- Moves the air of a small robot vacuum: about 1.1 l/s at up to 300 Pa.
- Motor: 10,500 rpm, 0.7 mN·m, turning anticlockwise seen from the shaft's end.
- Heights count from the motor's face. The shaft is 2 mm, knurled, and ends at 9 mm. The motor's boss, 6.1 mm across, ends at 1.6 mm.
- The housing's floor is at 1.3 mm. A cover with a 24 mm inlet eye lies at 7.4 mm. Above the eye, only a 6 mm hole on the axis is free.
- The nearest side wall is 21.5 mm from the axis.
- It goes on from above after the motor is built in, with the shaft backed from below.
- Fine dust passes the filter. 200,000 a year.

At 10,500 rpm a 40 mm wheel has a tip speed of 22 m/s. Then ρu² is 580 Pa, and the 300 Pa asked for is about half of that, which a simple wheel can hope to reach. The diameter leaves 1.5 mm to the nearest wall.

I leave the face open: nine vanes on a 1 mm disc draw straight out of a two-part mould, where a shrouded wheel would need a second piece. The vanes are 1.2 mm thick and curve back against the turning. ABS is stiff enough at this speed and cheap.

The disc's underside sits at 2.1 mm, 0.8 mm over the floor and 0.5 mm over the boss. The vanes end at 6.7 mm, 0.7 mm under the cover.

The hub is 6.9 mm long, so its end is flush with the shaft's. The press ram stops on the shaft and sets both gaps without a gauge. Its 4.4 mm end fits the 6 mm hole, and the 1.98 mm bore grips the knurl.

The model, in CadQuery:

```python
"""Impeller. Here heights count from the floor that the robot stands on; the motor's face is at FAN_MOTOR_Z."""

import math
import cadquery as cq

DRAFT = 1.0  # degrees, on walls
LEAD_IN = 0.3
MOTOR_PRESS_D = 1.98  # bore on a motor's knurled shaft
FAN_MOTOR_Z = 34.8
IMPELLER_D, IMPELLER_Z, VANE_TOP, VANES, VANE_T = 40, 36.9, 41.5, 9, 1.2
MOTOR_SHAFT_L = 9
IMPELLER_TOP = FAN_MOTOR_Z + MOTOR_SHAFT_L


def lean(height, angle):
    """How far a drafted face moves over that height."""
    return abs(height) * math.tan(math.radians(angle))


def polar(r, degrees):
    return r * math.cos(math.radians(degrees)), r * math.sin(math.radians(degrees))


def revolved(*profile):
    """Revolves a profile of (radius, height) points about z."""
    return cq.Workplane("XZ").polyline(profile).close().revolve(360, (0, 0, 0), (0, 1, 0))


r = IMPELLER_D / 2
vane = (  # curved back against the turning
    cq.Workplane("XY", origin=(0, 0, IMPELLER_Z + 0.5))
    .moveTo(*polar(0.42 * r, 0))
    .threePointArc(polar(0.7 * r, -22), polar(r - 0.8, -48))
    .offset2D(VANE_T / 2)
    .extrude(VANE_TOP - IMPELLER_Z - 0.5, taper=DRAFT)
)

impeller = cq.Workplane("XY", origin=(0, 0, IMPELLER_Z)).circle(r).extrude(1)
for i in range(VANES):
    impeller = impeller.union(vane.rotate((0, 0, 0), (0, 0, 1), i * 360 / VANES))

# the hub is pressed down until the ram meets the shaft's end
hub_z = IMPELLER_Z + 0.5
hub = revolved(
    (0, hub_z),
    (4.4 / 2 + lean(IMPELLER_TOP - hub_z, 3), hub_z),
    (4.4 / 2, IMPELLER_TOP),
    (0, IMPELLER_TOP),
)
bore = revolved(
    (0, IMPELLER_Z),
    (MOTOR_PRESS_D / 2 + LEAD_IN, IMPELLER_Z),
    (MOTOR_PRESS_D / 2, IMPELLER_Z + LEAD_IN),
    (MOTOR_PRESS_D / 2, IMPELLER_TOP),
    (0, IMPELLER_TOP),
)

result = impeller.union(hub).cut(bore)
```
